The gear to design is an idler that engages a walking toy's legs. It rides on a carrier's peg that swings it into and out of mesh.

In mesh it sits 7.1 mm from a 9-tooth pinion with +0.4 profile shift, and 11.4 mm from an unshifted 24-tooth gear. Both are module 0.6 with 20° pressure angle. The peg is 3 mm in diameter. After assembly its end is formed to a head 4.2 mm across and 0.8 mm high.

Axially there are 3.5 mm between a spring washer, which presses on the gear with 3 N to give it drag, and the face of a large wheel. The gear and the peg's head must both fit in that. The pinion covers 3.1 mm or more of this space, and the 24-tooth gear 2.7 mm.

The leg clutch slips at 0.04 N m on the 24-tooth gear. Speed is about 110 rpm. 60,000 a year, greased once.

The distance to the 24-tooth gear fixes the tooth count: 2 × 11.4 / 0.6 − 24 = 14 teeth, unshifted. With the shifted pinion the same gear works at 7.1 mm. As an idler it does not change the ratio. The teeth keep their full height.

Acetal runs on the peg and against its neighbours with one greasing, and moulding gives the teeth at no extra cost. The clutch limits the tooth load to 0.04 / 0.0072 = 5.6 N, roughly 12 MPa at the tooth root over the 2.7 mm in mesh.

The gear is 3.1 mm wide, which leaves 0.4 mm to the large wheel. A head on top of it would use that up and more. So the end face has a recess, 4.7 mm across and 0.9 mm deep, in which the head lies below the surface. About 1.1 mm of material remains between the recess and the tooth roots. The bore is 3.1 mm, with a lead-in.

The part in FreeCAD (millimetres):

```python
"""Swing gear."""

import math
import FreeCAD as App
import Part
from FreeCAD import Vector

PEG_D = 3
MODULE = 0.6
SWING_TEETH = 14
STUB = 0.12
BACKLASH = 0.12
SWING_W = 3.1
STAKE_D = 4.2
STAKE_H = 0.8


def polar(radius, angle):
    return Vector(radius * math.cos(math.radians(angle)), radius * math.sin(math.radians(angle)), 0)


def post(at, d, low, high):
    """A round post along z, d across at its low end."""
    return Part.makeCylinder(d / 2, high - low, Vector(*at, low))


def spur(teeth, shift=0, stub=STUB):
    """The face of an involute spur gear, 20 degrees, with a tooth on +x."""
    pitch, pressure = MODULE * teeth / 2, math.radians(20)
    base, tip, root = pitch * math.cos(pressure), pitch + MODULE * (1 + shift - stub), pitch - MODULE * (1.25 - shift)

    def half(radius):
        roll = math.acos(min(base / radius, 1))
        thick = MODULE * (math.pi / 2 + 2 * shift * math.tan(pressure)) - BACKLASH / 2
        return math.degrees(thick / (2 * pitch) + math.tan(pressure) - pressure - math.tan(roll) + roll)

    edges = []
    for k in range(teeth):
        angle = 360 * k / teeth
        up, down = ([polar(r, angle + way * half(r)) for r in (root, base, (base + tip) / 2, tip)] for way in (-1, 1))
        edges += [
            Part.LineSegment(up[0], up[1]).toShape(),
            Part.Arc(up[1], up[2], up[3]).toShape(),
            Part.LineSegment(up[3], down[3]).toShape(),
            Part.Arc(down[3], down[2], down[1]).toShape(),
            Part.LineSegment(down[1], down[0]).toShape(),
            Part.LineSegment(down[0], polar(root, angle + 360 / teeth - half(root))).toShape(),
        ]
    return Part.Face(Part.Wire(edges))


def bore(d, length, low=0):
    """A hole along z with a lead-in at each end."""
    hole = Part.makeCylinder(d / 2, length, Vector(0, 0, low))
    return hole.multiFuse([
        Part.makeCone(d / 2 + 0.25, d / 2, 0.25, Vector(0, 0, low)),
        Part.makeCone(d / 2, d / 2 + 0.25, 0.25, Vector(0, 0, low + length - 0.25)),
    ])


gear = spur(SWING_TEETH, stub=0).extrude(Vector(0, 0, SWING_W))
gear = gear.cut(bore(PEG_D + 0.1, SWING_W))
gear = gear.cut(post((0, 0), STAKE_D + 0.5, SWING_W - STAKE_H - 0.1, SWING_W))

result = gear.removeSplitter()
Part.show(result)
```
